On our indoor robot the rear axle is built on the bench and then fixed up under the floor plate. You are designing the piece that joins each end of the axle to that plate.

Datum: the line through two M6 threads in the floor plate, 105 mm apart along the robot; x points outward, y runs along the line from its middle.
- Floor plate: underside flat, outer edge at x 15.
- Axle cheek: an upright 6 mm steel plate, x 8 to 14, y −45.5 to 47.5, with 4 mm corners. Its top edge is 6 mm below the floor plate.
- Wheel: pushes up with 510 N at x 45.

The axle must come off downward for service. Wet floors splash it. Two per robot, 200 a year.

The gap between cheek and floor is 6 mm, so a flat 6 mm plate fills it exactly and needs no bend. It is laser cut from S235 and welded along the cheek's top edge.

It measures 24 × 125 mm with 4 mm corners. The outer edge is flush with the cheek, 1 mm inside the floor plate's edge. Two 6.6 mm holes on the datum line let M6 screws in from below, 10 mm from the ends and from the inner edge.

The wheel acts 31 mm outside the flange's outer edge and tries to lever the screws down: 510 × 31 / 14 = 1,130 N, shared by two M6. The screws sit past the cheek's ends, so each bends only its own corner of the flange, up to 14 mm from the weld. Even if one screw took the whole load, a strip 20 mm wide (120 mm³) would see 1,130 N × 14 mm / 120 mm³ = 132 MPa without help from the axle beam; S235 yields at 235 MPa. Powder coating after welding covers the joint against splashes.

The model, in FreeCAD:

```python
"""Axle flange. Welded on a rear cheek; about the middle between its screws, x outward."""

import FreeCAD as App
import Part
from FreeCAD import Vector

FLOOR_Z = 116
GEAR_X = 150
CHEEK_T = 6
CHEEK_TOP = 110
FLANGE_IN, FLANGE_SCREW_X, FLANGE_SCREW_Y = 132, 142, (180, 285)  # the rear axle is screwed up under the floor plate
CLEAR = {3: 3.4, 4: 4.5, 5: 5.5, 6: 6.6, 8: 9}
SIDES = (1, -1)


def pierce(shape, d, points, h):
    """Round holes through a plate of height h."""
    return shape.cut([Part.makeCylinder(d / 2, h + 2, Vector(x, y, -1)) for x, y in points])


def span(x0, x1, y0, y1, h, r=0):
    """A plate between its edges, its upright corners rounded by r."""
    plate = Part.makeBox(x1 - x0, y1 - y0, h, Vector(x0, y0, 0))
    if r:
        upright = [e for e in plate.Edges if e.BoundBox.ZLength > h / 2]
        plate = plate.makeFillet(r, upright)
    return plate


half = (FLANGE_SCREW_Y[1] - FLANGE_SCREW_Y[0]) / 2
thickness = FLOOR_Z - CHEEK_TOP
flange = span(FLANGE_IN - FLANGE_SCREW_X, GEAR_X + CHEEK_T - FLANGE_SCREW_X, -half - 10, half + 10, thickness, 4)
flange = pierce(flange, CLEAR[6], [(0, s * half) for s in SIDES], thickness)

result = flange
Part.show(result)
```
